Power and signal leads leave a carbon fibre tube on a small aircraft through openings with hard, sharp edges. We need a liner that keeps the leads off these edges while the airframe vibrates.

- Tube: 40 mm outside, 36 mm inside.
- Opening: 22 mm across the tube by 12 mm along it, corners of 3 mm radius, cut square to the tube's axis.
- The bundle of leads is up to 16.5 mm wide across the tube and 7.5 mm along it.
- The liner goes in from outside, can't fall into the tube, and covers the opening's whole edge through the wall.
- More leads run inside the tube: stay at least 12 mm from its axis.
- 180 a year.

The opening lies in a curved wall, so the liner needs a saddle-shaped flange on a thin sleeve. At 180 a year I print it in PA12 powder, which gives the curve without a mould and doesn't cut into the leads.

The sleeve is 21.4 × 11.4 mm outside, which leaves 0.3 mm on each side for the print's tolerance. A wall of 1.2 mm leaves a passage of 19 × 9 mm for the 16.5 × 7.5 mm bundle.

The sleeve ends 14 mm from the tube's axis. At the opening's ends, 11 mm off centre, the inner surface lies √(18² − 11²) = 14.2 mm from the axis, so the edge is just covered there and well covered in the middle.

The flange overlaps the opening by 1.5 mm all round. Its underside follows the 40 mm tube, and gives the adhesive a fitting face. Its outside is flat, 1.5 mm above the tube's crown.

The model, in CadQuery:

```python
"""Port liner. The origin lies on the axis of the tube (the boom), which runs along y; the flange looks to -z."""

import cadquery as cq

BOOM_D = 40
PRINT_PLAY = 0.3  # on each side, between the printed sleeve and the tube's opening
PORT = (22, 12)
PORT_R = 3
LINER_WALL, LINER_LIP, LINER_END = 1.2, 1.5, 14  # printed liners keep the leads off the ports' edges; their end, from the boom's axis


def cable_port(z, depth, inset=0):
    return (
        cq.Workplane("XY", origin=(0, 0, z))
        .rect(PORT[0] - 2 * inset, PORT[1] - 2 * inset)
        .extrude(-depth)
        .edges("|Z")
        .fillet(PORT_R - inset)
    )


length = BOOM_D / 2 + LINER_LIP - LINER_END
boom = cq.Workplane("XZ").circle(BOOM_D / 2).extrude(PORT[1], both=True)

liner = (
    cable_port(-LINER_END, length, -LINER_LIP)
    .cut(boom)  # its flange is shaped to the boom
    .union(cable_port(-LINER_END, length, PRINT_PLAY))
    .cut(cable_port(-LINER_END, length, PRINT_PLAY + LINER_WALL))
)

result = liner
```
